A finger-spun propeller on a display quadcopter turns on this fixed piece. Datum: the top of the spigot on which it stands; heights are along the rotor axis.

- Dummy motor: a drilled bore, 1.8 mm across, from 1.25 to 7.0 mm.
- Propeller hub: a 2.0 mm bore, from 7.0 to 9.3 mm. It must turn freely, lift by 0.3 to 0.4 mm, and never come off when the craft is upside down.
- A finger may push a blade tip up with 2 N, 18.2 mm from the axis. The hub's far rim then bears on the motor, 4.1 mm from the axis.
- Materials for the whole craft must stay under €1.
- 200 a year, in a 3D-printing workshop with hand tools and no turning.

Printer filament is 1.75 mm across, which suits both bores. It costs next to nothing, and unlike a printed pin it has no layers to part. I cut it from straightened black PLA and glue it into the motor.

The propeller has to go on before the end is closed. A hot cupped tip then forms the end into a head, 2.4 mm across and 1.5 mm high, that cannot pass the 2.0 mm bore. It is formed over a slotted 0.3 mm shim, so its underside lies at 9.6 mm and the hub can lift 0.3 mm.

The upward push sets the stress. The head's edge is 1.2 mm from the axis, so it is pulled with 2 x 22.3/5.3 = 8.4 N. Pull adds 3.5 MPa and bending 19 MPa, 23 MPa together, about half of what solid PLA takes.

The part in CadQuery (millimetres):

```python
"""Shaft. A length of filament; its head is formed with a hot tip once the propeller is on."""

import cadquery as cq

END_PLAY = 0.3  # lift of a propeller under its shaft's head
FRAME_T = 2.5
SPIGOT_H = 1.2
MOTOR_H = 8
BOSS_H = 0.2
SHAFT_D = 1.75  # standard printer filament
HEAD_D, HEAD_H, HEAD_TIP = 2.4, 1.5, 0.6
HUB_T = 2.3
SHAFT_Z = FRAME_T + SPIGOT_H
HUB_Z = FRAME_T + MOTOR_H + BOSS_H
SHANK_L = HUB_Z + HUB_T + END_PLAY - SHAFT_Z

shaft = (
    cq.Workplane("XY")
    .circle(SHAFT_D / 2)
    .extrude(SHANK_L)
    .faces(">Z")
    .workplane()
    .circle(HEAD_D / 2)
    .extrude(HEAD_H)
    .faces(">Z")
    .edges()
    .chamfer(HEAD_TIP)
)

result = shaft
```
